- Fills the space between a hung gearbox and the plate above it, and so sets the height of the gearbox's output shaft.
- Datum: the machine's centre; x outward, y front to back.
- The faces above and below are flat, parallel and 29 mm apart when the shaft is in line with its outer bearings.
- Two M12 screws of class 10.9 pass from the plate into the gearbox at x 55, y ±52.
- Two 8 mm dowels at x 88, y ±58 run from gearbox to plate. They alone locate the gearbox sideways.
- The plate's face is available from x 29 to 108 and y -73 to 73. The gearbox's is flat only from x 37, where its rounded edge ends, and from y -71 to 71.
- Sideways load up to 8.6 kN, when a motor brake slips.
- 40 a year; fitted without shims or skimming.

The height does the work here: 29 mm between two parallel faces, so the gearbox comes level with its outer bearings as soon as the screws are tight. A plain aluminium block, milled from plate in two set-ups, gives that.

It must not compete with the dowels. Their holes are 9 mm, half a millimetre clear all round, and the screw holes are 13.5. The sideways load passes by friction under the two screws alone. At a friction coefficient of 0.15, 8.6 kN asks 29 kN of each screw, about half of what an M12 of class 10.9 gives. The dowels can't share it: they cross the 29 mm without support, and 4.3 kN each would bend them to about 1240 MPa.

For the outline I take nearly all the room, 72 x 136 mm from x 32 to 104, so that the gearbox can't rock. The inner 5 mm overhang the gearbox's rounded edge, so 67 x 136 mm bear on it. That leaves 5.5 mm of metal outside the dowel holes and 9 outside the screws. The corners are rounded to R8.

The model, in build123d:

```python
"""Saddle. Its height puts a gearbox level with the end plates' bearing seats; the gearbox's dowels pass through it with room."""

from build123d import *

CLEARANCE = {3: 3.4, 4: 4.5, 5: 5.5, 8: 9, 12: 13.5}
DOWEL_D = 8
TOP_T = 28
TOP_Z = 145  # ceiling face above the shoulder axes
UNDER_Z = TOP_Z - TOP_T
GEARBOX_SCREW = (55, 52)
GEARBOX_DOWEL = (88, 58)
SADDLE_X, SADDLE_L = (32, 104), 136
BOX_TOP = 88
BOX_R = 8
DOWN = (Align.CENTER, Align.CENTER, Align.MAX)


def drilled(face, points, d, depth):
    with Locations(*[face.location * Pos(*p) for p in points]):
        Cylinder(d / 2, depth, align=DOWN, mode=Mode.SUBTRACT)


SADDLE_H = UNDER_Z - BOX_TOP
SADDLE_HOLES, SADDLE_DOWELS = ([(x, s * y) for s in (1, -1)] for x, y in (GEARBOX_SCREW, GEARBOX_DOWEL))


def saddle_outline():
    with BuildSketch() as outline:
        with Locations((SADDLE_X[0], 0)):
            RectangleRounded(SADDLE_X[1] - SADDLE_X[0], SADDLE_L, BOX_R, align=(Align.MIN, Align.CENTER))
    return outline.sketch


top = Plane.XY.offset(SADDLE_H)
with BuildPart() as saddle:
    extrude(saddle_outline(), SADDLE_H)
    drilled(top, SADDLE_HOLES, CLEARANCE[12], SADDLE_H)
    drilled(top, SADDLE_DOWELS, CLEARANCE[DOWEL_D], SADDLE_H)

result = saddle.part
```
